When a robot's base axis overruns, its turret pushes a slider along a steel rod towards a bracket wall. I need the piece between slider and wall that soaks up the blow, once, and is then replaced.

Take the rod's axis and the floor of the slider's socket as datum. The rod is 29.8 mm in diameter and runs right through. The socket is a bore of 40.2 mm, 4 mm deep. The flat wall must be touched when it is 80 mm from the socket's floor. The bracket's floor lies 27 mm below the rod's axis.

One hit brings 3.15 kJ. The piece may shorten by up to 55 mm, at as even a force as you can manage; the slider's friction helps a little. It lives in dust and oil mist. There is one at each end of the slider, so 600 a year, and spares.

An even force over a long stroke suggests a thin tube that folds up ring by ring. A solid block would stop the arm far too abruptly.

The socket sets the outside at 40 mm and the first touch sets the length at 80. That leaves the wall. At 3 mm the section is π x 37 x 3 = 349 mm². In 6063-T6, at about 215 MPa, folding starts near 75 kN. I estimate a mean of 65 kN with the slider's friction, so 3.15 kJ takes about 48 mm, inside the 55 allowed. This needs a crush test.

The 34 mm bore clears the rod by 2.1 mm all round, so the rod keeps the tube in line without gripping it. Outside, 7 mm remains above the bracket's floor for the folds.

The tube is a plain length sawn from extrusion and painted. Extrusion can run some 0.3 mm over size and paint adds about 0.1, but the socket leaves only 0.2. So the last 4 mm at one end are skimmed to 40 mm at most and kept free of paint. That end is glued into the socket; loose, the tube could creep out along the rod and be struck askew. It has no holes or flanges, so a spare is just another cut and a skim.

The model, in build123d:

```python
"""Crush tube. It folds up in an overrun, and is then changed"""

from build123d import *

CRUSH_D, CRUSH_WALL, CRUSH_L = 40, 3, 80

with BuildPart() as part:
    with BuildSketch():
        Circle(CRUSH_D / 2)
        Circle(CRUSH_D / 2 - CRUSH_WALL, mode=Mode.SUBTRACT)
    extrude(amount=CRUSH_L)

result = part.solid()
```
